Design a foot for the skid of a drone that lands on rock, concrete and wet grass. The skid is an anodised aluminium tube, 28.575 mm in diameter, lying level. The foot sits on a straight stretch 389 mm from the skid's middle, and has to be pushed on from the tube's open end, round a bend of 62 mm centre-line radius. On the finished drone both ends of the tube are bolted into sockets, which are screwed to the frame from above, under the battery packs, and a brace is clamped to each leg.

The tube's centre must stand at least 22 mm above the ground, because folded rotors hang close to it. Each foot takes up to 740 N on a hard landing. It should not creep along the tube or turn into a hard skid in frost, and users replace it themselves. The range is -20 to 50 °C, in sun and rain. 600 a year.

A one-piece rubber sleeve needs no fastener. Users can change it with hand tools, but not by hand alone: with the packs out and the frame propped up, they undo the brace clamps and the sockets' screws on that side, take the skid off and unbolt the socket from the end nearer the foot. EPDM stays soft at -20 °C and stands sunlight. It is pressed round a loose core in a simple mould.

The bore is 27 mm, so the sleeve is stretched by 6% on the tube and grips it. Soapy water helps it round the bend. A length of 70 mm spreads the load and adds to the grip.

The outside is 48 mm as moulded and about 48.9 mm once stretched on the tube, which holds the tube's centre 24.4 mm above the ground and leaves 2.4 mm for the rubber to settle. The wall is 10.5 mm thick, 10.2 mm on the tube, enough to cushion a landing on a stone. Four grooves, 3.5 mm deep, run round it: they give edges that bite on wet ground and make the sleeve easier to bend while it is pushed on. Their flanks slope, so the rubber leaves the mould. The outer rims are bevelled.

CAD program (CadQuery, mm):

```python
"""Foot sleeve."""

import cadquery as cq

FOOT_D = 48
FOOT_L = 70
FOOT_BORE = 27


def foot_outline():
    r, half = FOOT_D / 2, [(FOOT_L / 2, FOOT_D / 2 - 4), (FOOT_L / 2 - 3, FOOT_D / 2)]
    for x in (21, 7):
        half += [(x + 3, r), (x + 2, r - 3.5), (x - 2, r - 3.5), (x - 3, r)]
    return half + [(-x, r) for x, r in half[::-1]]


foot = (
    cq.Workplane("XZ")
    .polyline([(FOOT_L / 2, FOOT_BORE / 2), *foot_outline(), (-FOOT_L / 2, FOOT_BORE / 2)])
    .close()
    .revolve(360, (0, 0, 0), (1, 0, 0))
)

result = foot
```
